Three small blades cut the grass under a robotic lawn mower. Each swings freely on a screw near the edge of a disc.

- The disc turns at 2,800 rpm, and the pivots lie 61.5 mm from its axis.
- The pivot is a shoulder 5 mm across and 0.9 mm long, under a 10 mm head. The blade must stay free on it.
- The blades' outermost corners must cut a circle of 180 mm. A guard surrounds them at a radius of 99.5 mm.
- A blade that meets a stone swings back; it may chip but must not break at the pivot.
- The owner changes blades with a screwdriver, and should get two lives from each.
- They work in wet grass and sap.
- 12,000 a year go into new mowers, with spares on top.

A thin blade that gives way needs a hard edge and little mass. I stamp it from 0.6 mm strip of 420 stainless steel, harden it, and grind the edges. This steel hardens well and resists sap.

The blade is 35 × 18 mm with its eye 7 mm from one end. The tip then lies 61.5 + 28 = 89.5 mm from the disc's axis, and its corners at √(89.5² + 9²) = 90 mm, which gives the 180 mm cut.

The eye is 5.3 mm on a 5 mm shoulder, and the blade is 0.3 mm thinner than the shoulder is long, so it swings freely with the screw tight.

Both long edges are ground at 20°. When one is blunt, the owner turns the blade over and the other leads.

It weighs about 2.5 g, so it pulls on its pivot with only 0.0025 × 0.072 × 293² = 15 N. The 6.6 mm² beside the eye carry that at 2.3 MPa, which leaves the strength for stones.

The model, in build123d:

```python
"""Blade. About its eye; both long edges are ground, so that it can be turned over."""

import math
from build123d import *

BLADE = (35, 18, 0.6)
BLADE_EYE = 7
BLADE_HOLE = 5.3
BLADE_BEVEL = 20

long, wide, thick = BLADE
bevel = thick / math.tan(math.radians(BLADE_BEVEL))
with BuildPart() as blade:
    with BuildSketch(Plane.YZ.offset(-BLADE_EYE)):
        Polygon((-wide / 2, 0), (wide / 2, 0), (wide / 2 - bevel, thick), (bevel - wide / 2, thick), align=None)
    extrude(amount=long)
    Cylinder(BLADE_HOLE / 2, 3, mode=Mode.SUBTRACT)

result = blade.part
```
